- Holds up the front of a robot's top shelf, one post at each side, above an electronics tray.
- Datum: the tray's upper face, z = 0. The shelf's underside is at z = 223 mm.
- From the tray an M6 stud rises 14 mm on the post's axis.
- From above, an M6 screw comes through the shelf and reaches 12 mm below its underside.
- A computer's mounting flange, 2 mm thick, lies on the tray and comes to 8 mm from one post's axis.
- Load: 100 N down, half of a hand's push on the screen above.
- Dry, indoors.
- 240 a year.

The distance between tray and shelf fixes the length at 223 mm. What remains is the section and how it takes the two M6 threads.

I use 14 mm round 6061-T6 bar. At one post it clears the computer's flange by 1 mm. A 16 mm bar would just touch the flange, with no room to spare: the play in the screw holes or a slightly thick bar would make the two collide. The 14 mm bar leaves 4 mm of metal round each thread, which also gives the shelf a firm ring to sit on. At the threaded ends the section is π/4 × (14² − 6²) = 126 mm², so 100 N causes 0.8 MPa. Strength doesn't decide anything here.

Both ends are faced, chamfered 0.5 mm and tapped 16 mm deep, with the core drill 5 mm deeper. That takes the stud's 14 mm and the screw's 12 mm without bottoming. The ends are alike, so the post can't be fitted upside down.

The model, in build123d:

```python
"""Upper post."""

from build123d import *

UP = (Align.CENTER, Align.CENTER, Align.MIN)
DOWN = (Align.CENTER, Align.CENTER, Align.MAX)


def bore(place, d, depth):
    """A hole from this place down its own -z."""
    with Locations(place):
        Cylinder(d / 2, depth, align=DOWN, mode=Mode.SUBTRACT)


FRAME_POST_D = 14  # clears the computer's flange by 1
TRAY_Z = 655
SHELF_Z = 880
TRAY_T = 2
TAP_DRILL = {3: 2.5, 4: 3.3, 5: 4.2, 6: 5}
PILLAR_THREAD = 16


def tapped(place, d, depth):
    """A blind tapped hole: the thread, then the core drill 5 deeper."""
    bore(place, d, depth)
    bore(place, TAP_DRILL[d], depth + 5)


UPPER_POST_L = SHELF_Z - TRAY_Z - TRAY_T
d = FRAME_POST_D
length = UPPER_POST_L
thread = 6
depth = PILLAR_THREAD

with BuildPart() as part:
    Cylinder(d / 2, length, align=UP)
    chamfer(part.edges().filter_by(GeomType.CIRCLE), 0.5)
    tapped(Pos(0, 0, length), thread, depth)
    tapped(Rot(180, 0, 0), thread, depth)

result = part.part
```
